- Closes the stepped rear end of a screw feeder's sheet case.
- Datum: x along the case, y from its middle, z from its underside.
- Outer profile to follow: from (x 168, z 189) down to z 166, back to x 216, down to z 0.
- The side plates' inner faces are at y = ±78. The far one (+y) and the hood, which ends at z 189, are welded to this part.
- Access: the screw track inside is serviced through this end; keep it open for y above −35 and z above 44. A removable cover closes the gap and is held by M4 screws at y = −10 and 50, z = 32.
- Controls with 16 mm barrels: an air regulator on the step at (190, −55); a push switch on the end at y = −55, z = 35.
- Load: a thumb on the switch. Indoors.
- Quantity: 200 a year.

One strip of 1.5 mm DC01 with two bends makes riser, step and end face, so the case needs no seams at those corners. The steel bends and welds easily. At 200 a year, laser cutting and a press brake need no special tool.

The service opening takes away most of the upper part. A full-height strip, 43 mm wide, remains on the near side and carries the regulator. Below the opening a band 44 mm high runs the whole width, holds the switch and stiffens the end. The opening's one inner corner is rounded 3 mm.

Sheet of 1.5 mm is too thin for M4 threads, so two 5.4 mm holes take self-clinching nuts. They sit 12 mm below the opening's edge. The control holes are 16.3 mm, a free fit for the barrels. The bends are 2 mm inside, and the piece is tumbled because hands work through the opening.

CAD program (FreeCAD, mm):

```python
"""Feeder end."""

import math
import FreeCAD as App
import Part
from FreeCAD import Vector

CLINCH_HOLE = {3: 4.2, 4: 5.4}
PANEL_THREAD = 16  # M16 x 1.5 barrels of regulator and switch
SKIN = 1.5  # sheet thickness
BEND_R = 2  # inside radius on the brake
FEEDER_W = 160
FEEDER_SIDE_T = 2
FEEDER_IN = FEEDER_W / 2 - FEEDER_SIDE_T
FEEDER_H, FEEDER_LEDGE, FEEDER_END = 203, 166, 216
FEEDER_OUTLINE = [(-31, 0), (-78, 43), (-78, 147), (-32, FEEDER_H), (168, FEEDER_H), (168, FEEDER_LEDGE), (FEEDER_END, FEEDER_LEDGE), (FEEDER_END, 0)]
REGULATOR_AT = (190, -55)
FEEDER_SWITCH_AT = (-55, 35)
TRACK_OPENING = (140, -35, 44)  # hood and end are open over the screw track, from this x, y and z on
TRACK_SCREWS_Y = (-10, 50)
TRACK_SCREW_Z = 32
UP = Vector(0, 0, 1)
LEFT = Vector(-1, 0, 0)
RIGHT = Vector(1, 0, 0)
FAR = Vector(0, 1, 0)


def outline(*corners):
    """A closed face through square corners, each given as a point and its rounding radius."""
    edges, ends = [], []
    for i, (point, r) in enumerate(corners):
        back = (corners[i - 1][0] - point).normalize()
        ahead = (corners[(i + 1) % len(corners)][0] - point).normalize()
        start, stop = point + back * r, point + ahead * r
        if r:
            middle = point + (back + ahead) * (r * (1 - math.sqrt(0.5)))
            edges.append(Part.Arc(start, middle, stop).toShape())
        ends.append((start, stop))
    for (_, a), (b, _) in zip(ends, ends[1:] + ends[:1]):
        edges.append(Part.LineSegment(a, b).toShape())
    return Part.Face(Part.Wire(Part.sortEdges(edges)[0]))


FEEDER_SEAM = (FEEDER_OUTLINE[4][0], FEEDER_H - 14)  # the two skins meet in the step's riser
TRACK_SCREWS = [(y, TRACK_SCREW_Z) for y in TRACK_SCREWS_Y]

riser_x, seam_z = FEEDER_SEAM
section = outline(
    (Vector(FEEDER_END, -FEEDER_IN, 0), 0),
    (Vector(FEEDER_END, -FEEDER_IN, FEEDER_LEDGE), BEND_R + SKIN),
    (Vector(riser_x, -FEEDER_IN, FEEDER_LEDGE), BEND_R),
    (Vector(riser_x, -FEEDER_IN, seam_z), 0),
    (Vector(riser_x - SKIN, -FEEDER_IN, seam_z), 0),
    (Vector(riser_x - SKIN, -FEEDER_IN, FEEDER_LEDGE - SKIN), BEND_R + SKIN),
    (Vector(FEEDER_END - SKIN, -FEEDER_IN, FEEDER_LEDGE - SKIN), BEND_R),
    (Vector(FEEDER_END - SKIN, -FEEDER_IN, 0), 0),
)
end = section.extrude(FAR * (2 * FEEDER_IN))

panel_r = (PANEL_THREAD + 0.3) / 2
end = end.cut(Part.makeCylinder(panel_r, SKIN, Vector(*REGULATOR_AT, FEEDER_LEDGE - SKIN), UP))
end = end.cut(Part.makeCylinder(panel_r, SKIN, Vector(FEEDER_END, *FEEDER_SWITCH_AT), LEFT))

x, y, z = TRACK_OPENING
opening = outline(
    (Vector(x, y, z), 3),
    (Vector(x, FEEDER_W, z), 3),
    (Vector(x, FEEDER_W, FEEDER_H), 3),
    (Vector(x, y, FEEDER_H), 3),
)
end = end.cut(opening.extrude(RIGHT * (FEEDER_END - x)))

for y, z in TRACK_SCREWS:
    end = end.cut(Part.makeCylinder(CLINCH_HOLE[4] / 2, SKIN, Vector(FEEDER_END, y, z), LEFT))

result = end.removeSplitter()
Part.show(result)
```
